A small gearmotor turns an eccentric on top of a press. It has to be flanged to the eccentric's bearing pedestal, but their bolt patterns differ.

Requirements, with the pedestal's outer face and the shaft's axis as datum:
- pedestal: bore 80 H7, four M8 threads 18 deep at 45° on a 130 circle, face 73 to either side of the axis and 78 above it;
- eccentric shaft: 50 diameter, reaches 10 out of the pedestal and turns;
- gearbox: 60 square flange, 6 thick, spigot 50 x 7, four M5 clearance holes at 45° on a 70 circle;
- 55 N m at peak, 3 kg of gearmotor;
- the whole rides up and down 25 mm at up to 100 strokes a minute, above clean product.

80 pieces a year. All sizes in mm.

The two bolt circles, 130 and 70, lie far enough apart to share one plate: the outer holes pass screws into the pedestal, the inner ones are threaded for the gearbox. C45, milled, 130 square, holds both patterns and takes M5 threads 12 deep. At 55 N m each M5 sees 55 / (4 x 0.035) = 390 N, well within its clamping friction.

Thickness is 20: 10 for the shaft's end, 3 of air and 7 for the spigot. The gearbox's spigot and the shaft are both 50, so the bore has two steps. The outer 8 mm is reamed to 50 H7 for the spigot. From there inward it opens to 54, which leaves 2 all round the turning shaft.

A 79.96 boss, 5 high, centres the plate in the pedestal. Boss and bore are cut in one set-up, so the gearbox lines up with the shaft. The M8 heads are sunk 9 deep, and M8 x 25 screws then reach 14 into the pedestal. Nickel plating suits the clean surroundings.

CAD program (build123d, mm):

```python
"""Lift adapter, drawn lying down: z = 0 is the pedestal's outer face, and z runs along the shaft's axis toward the gearbox."""

import math
from build123d import *

def grid(across, along, x=0, y=0):
    """The four corners of a rectangle about (x, y)."""
    return [(x + i * across / 2, y + j * along / 2) for i in (-1, 1) for j in (-1, 1)]


def bolt_circle(d):
    """Four holes at 45 degrees."""
    return grid(d / math.sqrt(2), d / math.sqrt(2))


PITCH = {3: 0.5, 4: 0.7, 5: 0.8, 6: 1, 8: 1.25, 10: 1.5, 12: 1.75, 16: 2, 24: 3}  # ISO 261 coarse
CLEARANCE = {3: 3.4, 4: 4.5, 5: 5.5, 6: 6.6, 8: 9, 10: 11, 12: 13.5, 16: 17.5}
COUNTERBORE = {3: 6, 4: 7.5, 5: 9.5, 6: 11, 8: 14, 10: 18, 12: 20, 16: 26}
RUNNING = 0.04
CENTRE = [(0, 0)]
MAIN_BEARING = (50, 90, 20)
MAIN_FLANGE = bolt_circle(130)
LIFT_FLANGE = bolt_circle(70)
ADAPTER = 130
LIFT_ADAPTER_T = 20
ADD, CUT = Mode.ADD, Mode.SUBTRACT
STANDING, HANGING = (Align.CENTER, Align.CENTER, Align.MIN), (Align.CENTER, Align.CENTER, Align.MAX)
CALLOUTS = []  # each hole as a drawing calls it out: place, diameter, depth, kind, pitch, lead-in


def top(z, points=CENTRE):
    """Places on a face that looks up. Here and in bottom(), each place's z points out of the face."""
    return [Pos(x, y, z) for x, y in points]


def bottom(z, points=CENTRE):
    return [Pos(x, y, z) * Rot(180, 0, 0) for x, y in points]


def slab(size, z0, z1, r=0, at=CENTRE, mode=ADD, turn=0):
    """Rectangles with corners of radius r, extruded from z0 to z1."""
    with BuildSketch(Plane.XY.offset(z0)) as sketch:
        with Locations(*at):
            if r:
                RectangleRounded(size[0], size[1], r, rotation=turn)
            else:
                Rectangle(size[0], size[1], rotation=turn)
    extrude(sketch.sketch, amount=z1 - z0, mode=mode)


def boss(places, d, height):
    with Locations(*places):
        Cylinder(d / 2, height, align=STANDING)


def bore(places, d, depth, kind="plain", pitch=0, lead=0):
    CALLOUTS.extend((place, d, depth, kind, pitch, lead) for place in places)
    with Locations(*places):
        Cylinder(d / 2, depth, align=HANGING, mode=CUT)
        if lead:
            Cone(d / 2, d / 2 + lead, lead, align=HANGING, mode=CUT)


def ream(places, d, depth, lead=0):
    """Holes to H7."""
    bore(places, d, depth, "fit", lead=lead)


def clear(places, m, depth):
    bore(places, CLEARANCE[m], depth)


def sink(places, m, depth, head):
    """Clearance holes, counterbored to the depth of head."""
    clear(places, m, depth)
    bore(places, COUNTERBORE[m], head)


def tap_through(places, m, depth, pitch=None):
    bore(places, m, depth, "thread", pitch or PITCH[m])


def tap(places, m, depth, pitch=None):
    """Blind threads, drilled three pitches deeper."""
    pitch = pitch or PITCH[m]
    bore(places, m - pitch, depth + 3 * pitch, "core")
    tap_through(places, m, depth, pitch)


with BuildPart() as plate:
    slab((ADAPTER, ADAPTER), 0, LIFT_ADAPTER_T, 12)
    boss(bottom(0), MAIN_BEARING[1] - 10 - RUNNING, 5)  # centres in the pedestal
    ream(bottom(-5), 50, LIFT_ADAPTER_T + 5)
    bore(bottom(-5), 54, 17)
    sink(top(LIFT_ADAPTER_T, MAIN_FLANGE), 8, LIFT_ADAPTER_T, 9)
    tap(top(LIFT_ADAPTER_T, LIFT_FLANGE), 5, 12)

result = plate.part
```
